A strain wave gear's flexible cup drives this hub, and the hub turns a robot link with up to 92 N m; the grease inside must stay there. From the link's face at z = 0 inward, it meets the link (six M5 on Ø38, a Ø16 pilot 3 mm long), a lip seal running on Ø55, the main bearing's inner ring (bore 50, z = 8 to 21), a retaining ring on six M3 on Ø41 that clamps this ring, and the cup at z = 23.5 (bore 16, boss Ø32, eight M3 on Ø24, over a 0.15 mm friction shim good for 150 N m). In one of the two joints of each arm a Ø9 input shaft also passes through it, with a 16 × 5 mm ball bearing at z = 3 to 8 and a Ø13 seal at z = 9 to 12; in the other joint the link's pilot is solid. That makes 1,200 hubs a year.

Everything that has to run true sits on one stepped C45 turning: the Ø50.015 journal, a light press in the bearing, and the Ø15.97 pilot for the cup are turned in one chucking. The journal and the seal's land are then ground. That is a new set-up, so the hub is first clocked true on the pilot and the Ø32 face; the Ø15.99 bore, which opens to the other end, is finished with the hub clocked on the ground journal.

The Ø55 land does two jobs. The seal runs on it, and its end is the shoulder for the bearing. The seal is pushed on over the link's end, lip first. A plain 0.3 mm chamfer there would start at Ø54.4: too large for the free lip, which could fold or be cut and let grease out. So that end has a smooth 30° lead-in, from Ø51 at z = 0 to Ø55 at z = 3.5, rounded where it meets the land; the lip runs beyond it, at about z = 5 to 6. The journal stops at z = 18.2, 2.8 mm short of the bearing's rear face, so a retainer presses on the ring and not on the hub.

Torque comes in by friction on the Ø32 face. The face is set back 0.15 mm for the shim, and the eight M3 threads are 7.2 mm deep.

The bore steps down from 15.99 to 13 to 10 mm, so small bearing and seal both go in from the link's side. Both joints use the same hub. The first 3 mm of the bore take the link's pilot; where no shaft passes, the seats behind it stay empty. There the solid pilot closes the bore; it has 0.02 mm of play, so it goes in with a bead of liquid gasket to hold the grease.

The model, in build123d:

```python
"""Output hub 20."""

import math
from collections import namedtuple
from types import SimpleNamespace as Sizes
from build123d import *

def polar(r, angle):
    return r * math.cos(math.radians(angle)), r * math.sin(math.radians(angle))


def circle_of(d, count, start=0):
    return [polar(d / 2, start + 360 * k / count) for k in range(count)]


PITCH = {2: 0.4, 2.5: 0.45, 3: 0.5, 4: 0.7, 5: 0.8, 6: 1, 8: 1.25, 13.157: 1.337, 20.955: 1.814}
TIGHT = 0.015
EASY = -0.03
SMALL_SNUG = -0.01
CLAMP_GAP = 0.3  # stays open behind a bearing's clamp rings, so that they also grip a bearing that is 0.12 narrow
Ring = namedtuple("Ring", "d od w kind", defaults=("",))
BALL = {683: Ring(3, 7, 3), 688: Ring(8, 16, 5), 696: Ring(6, 15, 5), 608: Ring(8, 22, 7), 6805: Ring(25, 37, 7)}
SHAFT_SEAL = {4: Ring(4, 8, 2, "slim"), 8: Ring(8, 12, 3, "slim"), 9: Ring(9, 13, 3, "slim")}
LARGE = Sizes(square=40, flange=5, pilot=30, pilot_h=2.5, pcd=46, screw=4, shaft=8, shaft_l=25, stator=37.5, brake=34.5, encoder=18, cap=36)


def cartridge(**sizes):
    g = Sizes(**sizes)
    g.bearing_end = g.bearing_z + g.bearing.w
    g.journal_end = g.bearing_end - g.keep_spigot - CLAMP_GAP
    g.retainer_z = g.bearing_end + 2
    g.boss_z = g.retainer_z + 0.5
    g.boss_t = round(0.084 * g.pd, 1)
    g.spline_z = g.boss_z + g.cup
    g.floor_z = g.spline_z + g.w
    g.input_z = g.floor_z + 0.7
    g.wall_z = g.floor_z + 5
    g.retainer = min(g.bearing.d + 8, g.seal.d + 4)
    g.set_z = g.spline_z - g.hub_h / 2
    g.port_z = g.spline_z - 3
    g.spline_spots = circle_of(g.pcd, g.n, 180 / g.n)
    g.boss_spots = circle_of(g.boss_pcd, g.boss_n)
    return g


SIZE_20 = cartridge(name="20", od=70, w=7.5, pcd=62, n=12, screw=3, pd=50.8, cup=21.3, boss=32, boss_bore=16, boss_pcd=24, boss_n=8, boss_screw=3,
                    hub=20.9, hub_h=4.7, shaft=9, set=3, bearing=Ring(50, 80, 13), bearing_z=8, seal=Ring(55, 63, 5), ring_z=0.8,
                    flange=98, seat_z=25, body=78, nose=54, end_z=63.7, bolt=4, bolts=circle_of(88, 8, 22.5), out=5, outs=circle_of(38, 6),
                    keep=3, keep_l=8, keeps=circle_of(41, 6, 30), keep_spigot=2.5, front=BALL[688], back=BALL[608], motor=LARGE, motor_seal=Ring(8, 22, 7))
SHIM = 0.15  # diamond-coated, in the one joint between flexspline and hub: it holds 150, 90 and 18 N m on sizes 20, 17 and 11
FRONT_Z, FRONT_SEAL_Z = 3, 9  # the input shaft's front bearing, and its seal on the grease side
SEAL_LEAD = Sizes(d=51, long=3.5, r=1)  # smooth, at 30 degrees, and rounded into the land: the large seal's free lip slides up it
Cut = namedtuple("Cut", "kind what side level size depth spots through turn about", defaults=(((0, 0),), False, 0, "Z"))
Turned = namedtuple("Turned", "start outside inside cuts edge", defaults=((), (), 0.4))


def hub_nose(g):
    """The bearing's journal, and the face and pilot that carry the flexspline."""
    return [(g.bearing.d + TIGHT, g.journal_end), (g.boss, g.boss_z - SHIM), (g.boss_bore + EASY, g.boss_z + 2)]


def hub_threads(g):
    return [Cut("tap", "flexspline screws", "+Z", g.boss_z - SHIM, g.boss_screw, 2.4 * g.boss_screw, g.boss_spots),
            Cut("tap", "retainer screws", "+Z", g.journal_end, g.keep, g.keep_l - 0.8, g.keeps)]


def output_hub(g):
    seal = SHAFT_SEAL[g.shaft]
    return Turned(0, [(g.seal.d, g.bearing_z), *hub_nose(g)],
                  [(g.front.od + SMALL_SNUG, FRONT_Z + g.front.w), (seal.od, FRONT_SEAL_Z + seal.w), (g.shaft + 1, g.boss_z + 2)],
                  [Cut("tap", "link screws", "-Z", 0, g.out, 9.5, g.outs), *hub_threads(g)], 0.3)


def outline(*corners):
    """A polygon; a third number rounds that corner."""
    turn = sum(a[0] * b[1] - a[1] * b[0] for a, b in zip(corners, corners[1:] + corners[:1]))
    with BuildSketch() as sketch:
        Polygon(*[c[:2] for c in corners[::1 if turn > 0 else -1]], align=None)
        for c in corners:
            if len(c) > 2 and c[2] > 0:
                fillet(sketch.vertices().sort_by_distance((c[0], c[1], 0))[0], c[2])
    return sketch.sketch


def window(u0, u1, v0, v1, r=0):
    return outline((u0, v0, r), (u1, v0, r), (u1, v1, r), (u0, v1, r))


def arc_slot(r, ends, width):
    start, end = ends
    with BuildSketch() as sketch:
        SlotArc(Edge.make_three_point_arc(*[polar(r, a) for a in (start, (start + end) / 2, end)]), width)
    return sketch.sketch


def prism(sketch, axis, start, end, taper=0):
    """A sketch drawn in the two other axes (X: y, z; Y: x, z; Z: x, y), extruded from start to end."""
    plane = {"X": Plane.YZ.offset(start), "Y": Plane.XZ.offset(-start), "Z": Plane.XY.offset(start)}[axis]
    way = (end - start) * (-1 if axis == "Y" else 1)
    with BuildPart() as body:
        with BuildSketch(plane):
            add(sketch)
        extrude(amount=way, taper=taper)
    return body.part


def lathe(profile):
    """A closed (r, z) profile revolved about Z."""
    with BuildPart() as body:
        with BuildSketch(Plane.XZ):
            add(outline(*profile))
        revolve(axis=Axis.Z)
    return body.part


def on(side, level, spot=(0, 0)):
    """The place of a spot on a face, with Z out of the metal."""
    k = "XYZ".index(side[1])
    point = (*spot[:k], level, *spot[k:])
    return Location(point, {"+X": (0, 90, 0), "-X": (0, -90, 0), "+Y": (-90, 0, 0), "-Y": (90, 0, 0), "+Z": (0, 0, 0), "-Z": (180, 0, 0)}[side])


def mouths(cut):
    return [Rot(**{cut.about: cut.turn}) * on(cut.side, cut.level, spot) for spot in cut.spots]


def pilot_hole(cut):
    """Diameter and depth of the drilling under a thread or a reamed hole."""
    if cut.kind == "tap":
        return round((cut.size - PITCH[cut.size]) * 20) / 20, cut.depth + 2 * PITCH[cut.size]
    return (round(cut.size - 0.2, 1), cut.depth + 1) if cut.kind == "ream" else (cut.size, cut.depth)


def hole_tool(cut):
    r, lead = cut.size / 2, {"bore": 0.5, "ream": 0.3}.get(cut.kind, 0)
    if cut.kind == "countersink":
        return lathe([(0, 0), (r, 0), (0, -cut.depth)])
    mouth = [(0, 0), (r + lead, 0), (r, -lead)] if lead else [(0, 0), (r, 0)]
    if cut.through or cut.kind not in ("drill", "tap", "ream"):
        return lathe([*mouth, (r, -cut.depth), (0, -cut.depth)])
    d, depth = pilot_hole(cut)
    step = [(d / 2, -cut.depth), (d / 2, -depth)] if depth > cut.depth else []
    return lathe([*mouth, (r, -cut.depth), *step, (0, -depth - d / 2 * math.tan(math.radians(20)))])


def cut_outline(cut):
    with BuildSketch() as sketch:
        with Locations(*cut.spots):
            if cut.kind == "groove":
                add(arc_slot(cut.size.r, cut.size.ends, cut.size.wide))
            else:
                u, v, *corner = cut.size
                add(window(-u, u, -v, v, *corner))
    return sketch.sketch


def machine(cuts):
    """Takes a table of features out of the part that is being built."""
    for cut in cuts:
        if cut.kind in ("pocket", "flat", "groove"):
            add(prism(cut_outline(cut), cut.side[1], cut.level, cut.level - cut.depth * int(cut.side[0] + "1")), mode=Mode.SUBTRACT)
        else:
            tool = hole_tool(cut)
            with Locations(*mouths(cut)):
                add(tool, mode=Mode.SUBTRACT)


def contour(piece, inside=False):
    """(r, z) along the outside or the bore of a turned piece, with a lead-in on every outer corner."""
    steps, way = (piece.inside, -1) if inside else (piece.outside, 1)
    points, start = [], piece.start
    for k, (d, end) in enumerate(steps):
        rises = [way * (d - steps[n][0]) / 2 if 0 <= n < len(steps) else 9 for n in (k - 1, k + 1)]
        a, b = (round(min(piece.edge, 0.4 * rise, 0.35 * (end - start)), 2) if d and rise > 0.4 else 0 for rise in rises)
        points += [(d / 2 - way * a, start)] * bool(a) + [(d / 2, start + a), (d / 2, end - b)] + [(d / 2 - way * b, end)] * bool(b)
        start = end
    return points


g = SIZE_20
piece = output_hub(g)
lead_in = [(SEAL_LEAD.d / 2, 0), (g.seal.d / 2, SEAL_LEAD.long, SEAL_LEAD.r)]  # in place of the contour's first two points, a plain chamfer

bore = contour(piece, inside=True) or [(0, piece.start), (0, piece.outside[-1][1])]
with BuildPart() as part:
    with BuildSketch(Plane.XZ):
        add(outline(*lead_in, *contour(piece)[2:], *bore[::-1]))
    revolve(axis=Axis.Z)
    machine(piece.cuts)

result = part.part
```
